- Closes the front of a tubular battery pack for an underwater drone, and finds the pack's seat as it is slid in blind.
- Datum: the tube's front end, 4 mm behind the seat plate's rear face.
- Tube: outside 76 mm, bore 68 mm, widened to 69.6 mm over the first 8 mm. Six countersunk M3 holes lie 4.5 mm in.
- Seat: a hole of 40.4 mm diameter in a plate 10 mm thick.
- Relief valve: M10 x 1.5, with a face seal, pointing ahead and reachable past the plate.
- Cells: an insulating pad begins 16 mm inside the tube.
- Pressure: 10.1 MPa outside; up to 0.1 MPa inside on deck.
- 120 a year.

Sliding in blind calls for a pointed front. The nose starts at 22 mm diameter and widens over a cone to a 40 mm boss, which centres in the seat with 0.2 mm all round. The tip stands 2 mm past the plate, and its flat end takes the valve's face seal.

It is turned from 6061-T6 bar, with the radial holes drilled in a jig, then anodised. A 76 mm flange, 4 mm thick, rests on the tube's end and takes the sea's thrust on the sealed 68 mm bore: 10.1 x 3,632 = 37 kN, about 57 MPa on the contact ring. Behind it a spigot carries one O-ring, past the tube's widened mouth, so the screw holes there don't cut the ring as it goes in.

The inside is hollowed to 52 mm diameter, leaving an end at least 9 mm thick. As a clamped disc that sees 0.75 x 10.1 x (26/9)² = 63 MPa. Six M3 threads only hold the nose on deck, at about 60 N each.

The model, in FreeCAD:

```python
"""Pack nose. z runs into the tube from the flange's front face; the tube's front end is at z = 4."""

import math
import FreeCAD as App
import Part
from FreeCAD import Vector

PITCH = {3: 0.5, 4: 0.7, 5: 0.8, 6: 1.0, 8: 1.25, 10: 1.5, 16: 1.5}
RUN_OUT = 3  # pitches drilled beyond a blind thread
PORT = 10
SEAL_RELIEF = 1.6
SEAL_CONE = 2.3
SLIP = 0.06
PACK_D = 76
PACK_BORE = 68
PACK_CAP_FLANGE, PACK_SPIGOT, PACK_CAP_WEB, PACK_RECESS_D = 4, 16, 9, 52
PACK_RING, PACK_RING_Z, PACK_SEAL_Z, PACK_SCREW_Z, PACK_SCREW_ANGLES = (64.5, 2), 15.2, 14.3, 8.5, range(0, 360, 60)
PACK_BOSS, PACK_TIP = (40, 4), (22, 12)  # the nose: its boss in the seat plate, and the end of its lead-in


def polar(radius, angle):
    return radius * math.cos(math.radians(angle)), radius * math.sin(math.radians(angle))


def revolved(*corners):
    """A round piece from half its section, in (radius, z)."""
    points = [Vector(r, 0, z) for r, z in corners]
    face = Part.Face(Part.makePolygon(points + points[:1]))
    return face.revolve(Vector(0, 0, 0), Vector(0, 0, 1), 360)


def drilled(shape, d, depth, at, way):
    """A hole from a place on a face, against its outward normal; the drill starts 1 mm clear of the face."""
    return shape.cut(Part.makeCylinder(d / 2, depth + 1, at + way, -way))


def tapped(shape, d, depth, at, way):
    """A blind thread, with its core hole running on."""
    shape = drilled(shape, d, depth, at, way)
    return drilled(shape, round(d - PITCH[d], 1), depth + RUN_OUT * PITCH[d], at, way)


def groove(shape, inner, outer, z, width):
    """A ring groove between two diameters, from z upward."""
    return shape.cut(revolved((inner / 2, z), (outer / 2, z), (outer / 2, z + width), (inner / 2, z + width)))


def pack_end(port, *outside):
    """A cap for a pack tube; outside runs from its port to its flange."""
    spigot = (PACK_BORE - SLIP) / 2
    wide = (PACK_BORE + SEAL_RELIEF) / 2 - 0.08
    step = PACK_SEAL_Z - SEAL_CONE
    end = PACK_CAP_FLANGE + PACK_SPIGOT
    cap = revolved(
        (port / 2, outside[0][1]),
        *outside,
        (PACK_D / 2 - 1.5, 0),
        (PACK_D / 2, 1.5),
        (PACK_D / 2, PACK_CAP_FLANGE),
        (wide, PACK_CAP_FLANGE),
        (wide, step - 0.1),
        (spigot, step + 0.6),
        (spigot, end - 0.6),
        (spigot - 0.6, end),
        (PACK_RECESS_D / 2, end),
        (PACK_RECESS_D / 2, PACK_CAP_WEB),
        (port / 2, PACK_CAP_WEB),
    )
    cap = groove(cap, PACK_RING[0] + 0.3, PACK_D, PACK_RING_Z, 1.4 * PACK_RING[1])
    for a in PACK_SCREW_ANGLES:
        cap = tapped(cap, 3, 5.6, Vector(*polar(wide, a), PACK_SCREW_Z), Vector(*polar(1, a), 0))
    return cap


result = pack_end(PORT, (PACK_TIP[0] / 2, -PACK_TIP[1]), (PACK_BOSS[0] / 2, -PACK_BOSS[1]), (PACK_BOSS[0] / 2, 0))
Part.show(result)
```
